Please design the upper thrust face in an outboard's steering linkage. A stainless link slides along a bronze block, which turns on the tiller's upright pin, and this part stops the link from lifting or rolling.

Seen from the pin's axis: the pin is 19.95 mm in diameter. The link's slot around the block is 32.1 mm wide. The block's top stands 0.3 mm above the link, and the tiller's flat underside is 2.7 mm above the block. The tiller's end is only 32 mm wide, rounded about the pin.

The link presses up with at most 100 N, shared by both sides of the slot, while it slides 30 mm and the tiller turns 32 degrees each way. Grease is renewed at service; spray and salt reach everything.

This is a plain ring, 48 mm outside, 20.5 mm inside and 2.5 mm thick. It has to reach past the slot to touch the link at all, and 48 mm gives 8 mm of lap on each side. The two laps together measure about 400 mm², so 100 N presses with 0.25 MPa.

The tiller's end is no wider than the slot, so the laps stand free beyond it. With 50 N at the very edge, the moment is 400 N mm on a section 36 mm wide, or about 11 MPa at 2.5 mm thickness. That thickness also leaves 0.2 mm in the gap, so the pin's nut cannot clamp the ring.

Phosphor bronze runs against stainless steel without seizing and does not rust. The bore has half a millimetre of play, because the ring carries no side load and need not fit the pin.

It is turned from bar, drilled and parted off, which suits a handful of round parts.

CAD program (FreeCAD, mm):

```python
"""Thrust washer."""

import FreeCAD as App
import Part
from FreeCAD import Vector

THRUST_WASHER = (48, 2.5)
THRUST_BORE = 20.5


def ring(bore, d, height):
    outer = Part.makeCylinder(d / 2, height)
    return outer.cut(Part.makeCylinder(bore / 2, height))


result = ring(THRUST_BORE, *THRUST_WASHER)
Part.show(result)
```
